The pin you're designing lets a front wheel steer. The middle of the steering knuckle on the pin's axis is zero, up is positive.

The knuckle is 84 mm long, with a flanged bronze bush in each end: bore 16.08 mm, flange 3 mm thick. It turns between two steel lugs, each 15 mm thick with a reamed 16 mm hole, at +45.2 to +60.2 and −45.2 to −60.2. That leaves 0.2 mm of play at each flange, and fixing the pin must not take it away. The pin may not turn in the lugs, or they will wear.

A hard bump puts 4.5 kN up at the wheel, 85 mm out from the axis. The bushes' middles are 74 mm apart. Expect mud and water. 40 a year.

A bump twists the knuckle with 4,500 × 0.085 = 383 N m, so each bush pushes on the pin with 5.2 kN. The load acts about 8 mm from the lug, which bends the 16 mm pin to roughly 105 MPa. Heat-treated 42CrMo4 has ample strength for that and gives a hard-wearing journal.

The pin is turned from bar. Its journal is 15.97 mm, for running clearance in the bushes. Only the last part, in the upper lug, grows to 16.03 mm and presses in, which stops it turning. A 2 mm taper leads into that seat, and a 24 mm head, 5 mm thick, stops it at the right depth.

Below, an M12 thread takes a nut. The shoulder above the thread stands 0.5 mm out of the lower lug, so the nut tightens on the pin and never draws the lugs together. That is what keeps the 0.2 mm of play.

The part in CadQuery (millimetres):

```python
"""Kingpin. Its seat in the upper lug keeps it from turning; the nut tightens on its shoulder, and leaves the knuckle its end play."""

import math
import cadquery as cq

KINGPIN_D = 16
KNUCKLE_H = 84
BUSH_FLANGE = 3
END_PLAY = 0.2
KINGPIN_SEAT, KINGPIN_PROUD = 16.03, 0.5  # its press fit in the upper lug, and how far its shoulder stands out of the lower
LUG_T = 15
CENTRE_DEPTH = 3.5  # of the centre hole in the pin's threaded end
LUG_AT = KNUCKLE_H / 2 + BUSH_FLANGE + END_PLAY


def turned(points):
    """Revolves a profile of (radius, z) about the z axis."""
    return cq.Workplane("XZ").polyline(points).close().revolve(360, (0, 0, 0), (0, 1, 0))


def centre_hole(z, out):
    """The 60 degree seat for the tailstock in the end of a shaft that faces out (1 or -1) along z."""
    return turned([(0, z), (CENTRE_DEPTH * math.tan(math.radians(30)), z), (0, z - out * CENTRE_DEPTH)])


top, shoulder, journal = LUG_AT + LUG_T, -LUG_AT - LUG_T - KINGPIN_PROUD, KINGPIN_D - 0.03
lead_in = 1

pin = turned([
    (0, shoulder - 20),
    (12 / 2 - lead_in, shoulder - 20),
    (12 / 2, shoulder - 20 + lead_in),
    (12 / 2, shoulder - 2.5),
    (9.6 / 2, shoulder - 2.5),
    (9.6 / 2, shoulder),
    (journal / 2, shoulder),
    (journal / 2, LUG_AT),
    (KINGPIN_SEAT / 2, LUG_AT + 2),
    (KINGPIN_SEAT / 2, top),
    (24 / 2, top),
    (24 / 2, top + 5 - lead_in),
    (24 / 2 - lead_in, top + 5),
    (0, top + 5),
])

result = pin.cut(centre_hole(shoulder - 20, -1))
```
